The electronics of a target drone are reached through an opening in its back, and this cover closes it. Stations run forward and heights up from the body's chine.

The opening runs from station 1770 to 2150, with its sills 135 mm up. The back is 170 mm high there and about 220 mm wide at the sills, with one curved section throughout; its skin is 1.7 mm thick. A 6 mm frame is centred under each end. A rail under each sill offers four M4 threads, 142 mm up, evenly spaced from 15 mm inside one end to 15 mm inside the other.

The cover must lie flush, take suction of 1.9 kPa at 55 m/s, and come off often in the field. Rain and petrol splashes will reach it. We build 300 aircraft a year.

A flush cover has to repeat the back's curve, so I form it from PET sheet to that same shape, 1.7 mm thick like the skin around it. PET also stands the petrol.

It is 379 mm long, which leaves 0.5 mm at each end and lets both ends rest on the front or rear half of a frame. It starts 0.5 mm above the sills. A level cut through a sloping skin leaves a feather edge, so I trim the sides back to about 218 mm overall.

Suction of 1.9 kPa on 0.083 m² lifts with about 158 N, or 20 N on each of eight screws. Their holes are 4.5 mm, drilled square to the skin so that the heads sit flat on the curve.

CAD program (build123d, mm):

```python
"""Hatch."""

import functools
import math
from build123d import *

BODY_AFT = 118
NOSE_TIP = 2700
HALF_WIDTH, BACK_HEIGHT, BELLY_DEPTH, CHIN_DEPTH = 168, 170, 28, 69
NOSE_START, CHIN_START, CHIN_X = 2150, 1780, 2250
PLAN_LINE = [[(NOSE_START, HALF_WIDTH), (2360, HALF_WIDTH), (2620, 100), (NOSE_TIP, 8)]]
BACK_LINE = [[(NOSE_START, BACK_HEIGHT), (2420, BACK_HEIGHT), (2570, 100), (NOSE_TIP, 5)]]
KEEL_LINE = [[(CHIN_START, BELLY_DEPTH), (2020, BELLY_DEPTH), (2110, CHIN_DEPTH), (CHIN_X, CHIN_DEPTH)],
             [(CHIN_X, CHIN_DEPTH), (2400, CHIN_DEPTH), (2600, 25), (NOSE_TIP, 4)]]
BACK, BELLY = 1, -1
SECTION = {BACK: [(1, 0), (0.86, 0.66), (0.68, 1), (0, 1)],  # from the chine to the middle, in shares of width and height
           BELLY: [(1, 0), (0.93, 0.45), (0.62, 1), (0.22, 1)]}  # flat underneath, to land on
BODY_WALL = 1.7
SKIRT = 10  # how far the room inside a skin runs on past its rim
SEAM = 0.5
HATCH = (1770, 2150, 135)  # aft end, front end, height of the sill
TAIL_HATCH = (295, 465, 148)
HATCH_SCREWS = {HATCH: 4, TAIL_HATCH: 2}  # a side
HATCH_SCREW_END, HATCH_SCREW_UP = 15, 7
CLEARANCE = {3: 3.4, 4: 4.5, 5: 5.5, 6: 6.6}
LOW = (Align.CENTER, Align.CENTER, Align.MIN)


def between(pair, share):
    return pair[0] + (pair[1] - pair[0]) * share


def bezier(curve, t):
    weights = ((1 - t) ** 3, 3 * t * (1 - t) ** 2, 3 * t * t * (1 - t), t ** 3)
    return Vector(*(sum(w * p[i] for w, p in zip(weights, curve)) for i in (0, 1)))


def heading(curve, t):
    return (bezier(curve, t + 1e-5) - bezier(curve, t - 1e-5)).normalized()


def left_of(curve, t):
    return Vector(0, 0, 1).cross(heading(curve, t))


def where(curve, value, axis=0):
    """The parameter at which a rising curve reaches this value."""
    low, high = 0, 1
    for _ in range(36):
        middle = (low + high) / 2
        low, high = (middle, high) if tuple(bezier(curve, middle))[axis] < value else (low, middle)
    return low


def height(line, x):
    curve = next((c for c in line if x <= c[3][0]), line[-1])
    return bezier(curve, where(curve, x)).Y


def parallel(curve, by):
    """The curve that runs to the left of this one, by so much at its start, middle and end."""
    a, middle, b = (bezier(curve, t) + left_of(curve, t) * d for t, d in zip((0, 0.5, 1), by))
    u, v, rest = heading(curve, 0), -heading(curve, 1), (middle - (a + b) / 2) * 8 / 3
    handles = a + u * rest.cross(v).Z / u.cross(v).Z, b + v * u.cross(rest).Z / u.cross(v).Z
    return [(p.X, p.Y) for p in (a, *handles, b)]


def body_curve(x, half, wall=0):
    """The port side of the back or the belly at station x, so far under the skin's outside."""
    def outside(station):
        w, h = height(PLAN_LINE, station), height(BACK_LINE if half == BACK else KEEL_LINE, station)
        return [(w * y, h * z) for y, z in SECTION[half]]
    curve, behind = outside(x), outside(x - 1)
    if wall:
        curve = parallel(curve, [wall * math.hypot(1, left_of(curve, t).dot(bezier(curve, t) - bezier(behind, t))) for t in (0, 0.5, 1)])
    return [(y, half * z) for y, z in curve]


@functools.cache
def body_section(x, half, wall=0):
    port = body_curve(x, half, wall)
    starboard = [(-y, z) for y, z in port]
    foot = bezier(port, 0) - heading(port, 0) * SKIRT
    with BuildSketch() as section:
        with BuildLine():
            Bezier(*port)
            if half == BELLY:
                Line(port[3], starboard[3])
            Bezier(*starboard[::-1])
            Polyline(starboard[0], *([(-foot.X, foot.Y), foot] if wall else []), port[0])
        make_face()
    return section.sketch


@functools.cache
def hull(half, wall=0):
    """The back or the belly as a solid; with a wall, the room inside it."""
    start, end = NOSE_START if half == BACK else CHIN_START, NOSE_TIP - wall
    count = round((NOSE_TIP - start) / 35)
    stations = [start + (end - start) * k / count for k in range(count + 1)]
    sections = [Plane.YZ.offset(x) * body_section(x, half, wall) for x in stations]
    with BuildPart() as solid:
        loft(sections)
        loft([Pos(BODY_AFT - start - (SKIRT if wall else 0), 0, 0) * sections[0], sections[0]], ruled=True)
    return solid.part


def on_back(x, z, side):
    """A place on the outside of the back, its z axis square to the skin."""
    def point(station, t):
        p = bezier(body_curve(station, BACK), t)
        return Vector(station, side * p.X, p.Y)
    t = 1 if z == BACK_HEIGHT else where(body_curve(x, BACK), z, axis=1)
    along = point(x + 1, t) - point(x - 1, t)
    return Plane(point(x, t), along, (point(x, t + 0.001) - point(x, t - 0.001)).cross(along) * side).location


def hatch_screws(hatch):
    aft, front, high = hatch
    count, ends = HATCH_SCREWS[hatch], (aft + HATCH_SCREW_END, front - HATCH_SCREW_END)
    return [on_back(between(ends, k / (count - 1)), high + HATCH_SCREW_UP, side) for side in (1, -1) for k in range(count)]


hatch = HATCH

aft, front, high = hatch
blunt = bezier(body_curve(aft, BACK), where(body_curve(aft, BACK), high + 2.5 * SEAM, axis=1)).X  # the half width, with the feather edge trimmed off
with BuildPart() as cover:
    add(hull(BACK))
    add(hull(BACK, BODY_WALL), mode=Mode.SUBTRACT)
    with Locations(((aft + front) / 2, 0, high + SEAM)):
        Box(front - aft - 2 * SEAM, 2 * blunt, BACK_HEIGHT, align=LOW, mode=Mode.INTERSECT)
    with Locations(*hatch_screws(hatch)):
        Cylinder(CLEARANCE[4] / 2, 4 * BODY_WALL, mode=Mode.SUBTRACT)

result = cover.part
```
